When a cabinet door reaches the end of its swing, a slotted stay pulls on a fixed screw. That screw needs something to hold it below the cabinet's top rim.

- Above: the underside of a 4 mm steel rim plate.
- Below: a shoulder screw, M5 with 4 mm of thread, pointing up. Its 6 mm shoulder must seat 24 mm below the rim.
- The stay pulls sideways with up to 270 N, about 26 mm below the rim.
- The stay must swing freely round the screw.
- Painted with the cabinet, used indoors, 200 a year.

The job is to carry a sideways pull over a short distance, so a plain round post is enough. I take 12 mm bright bar in S235, which can be welded to the rim. It is faced to 24 mm, and that length sets the stay's height.

The bending moment is greatest at the weld: 270 N × 26 mm = 7 N·m. A 12 mm round section has 170 mm³, so the stress is 41 MPa. The round shape carries the pull equally well in every direction as the stay turns.

The lower end has a blind M5 thread 8 mm deep, twice what the screw uses, drilled deeper so that the tap has room. Both ends have a 0.4 mm chamfer. Nothing else needs machining.

The model, in CadQuery:

```python
"""Stay post, the way up it is fitted: the threaded lower end lies on z = 0, the rim's underside on z = 24."""

from math import radians, tan
import cadquery as cq

PITCH = {2.5: 0.45, 3: 0.5, 4: 0.7, 5: 0.8, 6: 1, 8: 1.25, 10: 1.5, 12: 1.75}  # ISO coarse threads
EDGE = 0.4  # broken edges and lead-ins
DRILL_POINT = 140
SHEET, BEND_R = 1.5, 1.5
CAB_Z = 40
BOTTOM_T = 2
WALL_H = 197
WALL_Z = CAB_Z + BOTTOM_T
RIM_Z = WALL_Z + WALL_H
DOOR_Z = 143
DOOR_H = 158
HINGE_THREAD = 5
LUG_T = 4
STAY_POST_D = 12
STAY_Z = DOOR_Z + DOOR_H / 2 - SHEET - BEND_R - LUG_T


def tapped(d, depth):
    """Blind threads, drilled three pitches deeper."""
    drill_r = (d - PITCH[d]) / 2
    drill_depth = depth + 3 * PITCH[d]
    tip = drill_depth + drill_r / tan(radians(DRILL_POINT / 2))
    return (
        cq.Workplane("XZ")
        .polyline([(0, 0), (d / 2, 0), (d / 2, depth), (drill_r, depth), (drill_r, drill_depth), (0, tip)])
        .close()
        .revolve(360, (0, 0), (0, 1))
    )


post = (
    cq.Workplane("XY")
    .circle(STAY_POST_D / 2)
    .extrude(RIM_Z - STAY_Z)
    .faces("<Z or >Z")
    .edges()
    .chamfer(EDGE)
    .cut(tapped(HINGE_THREAD, 8))
)

result = post
```
